Each leg of a folding instrument stand has three telescoping sections. This is the outermost, at the top. Distances run from its lower end.

- A leg head's spigot, 28.9 mm across and 26 long, is bonded into the upper end.
- A clamp collar with a 32 mm bore grips the lowest 20 mm.
- The next section slides inside on a guide 28.7 mm across. Pushed in fully, it reaches 486 mm up.
- Folded, the stand may measure 900 mm; the other pieces take 241 mm of that.
- When the stand is about to tip, the lower end sees 23 N m of bending.
- Carried by hand and knocked about, indoors. Mass counts.

600 a year.

The inner section and the head's spigot set the shortest length: 486 + 26 = 512 mm. The folded stand allows up to 659 mm. The tube is 525 mm long, which leaves 13 mm between the inner section and the spigot.

A drawn aluminium tube, 32 × 1.5 mm in 6061-T6, fits both neighbours as it comes. Its outside suits the collar, and its 29 mm bore gives the guide 0.3 mm of play. It therefore only needs sawing to length.

The section modulus is 1,047 mm³, so 23 N m gives 22 MPa, a small part of the alloy's strength. A tube weighs about 0.2 kg; steel of the same size would weigh nearly three times as much. There are no holes, because the head is bonded and the collar clamps, so nothing can catch the guide. Anodising protects the surface from wear.

The model, in CadQuery:

```python
"""Upper leg tube."""

import cadquery as cq

D = 32
WALL = 1.5
LENGTH = 525


def tube(d, wall, length):
    """A length of tube that hangs from z = 0."""
    return cq.Workplane("XY").circle(d / 2).circle(d / 2 - wall).extrude(-length)


result = tube(D, WALL, LENGTH)
```
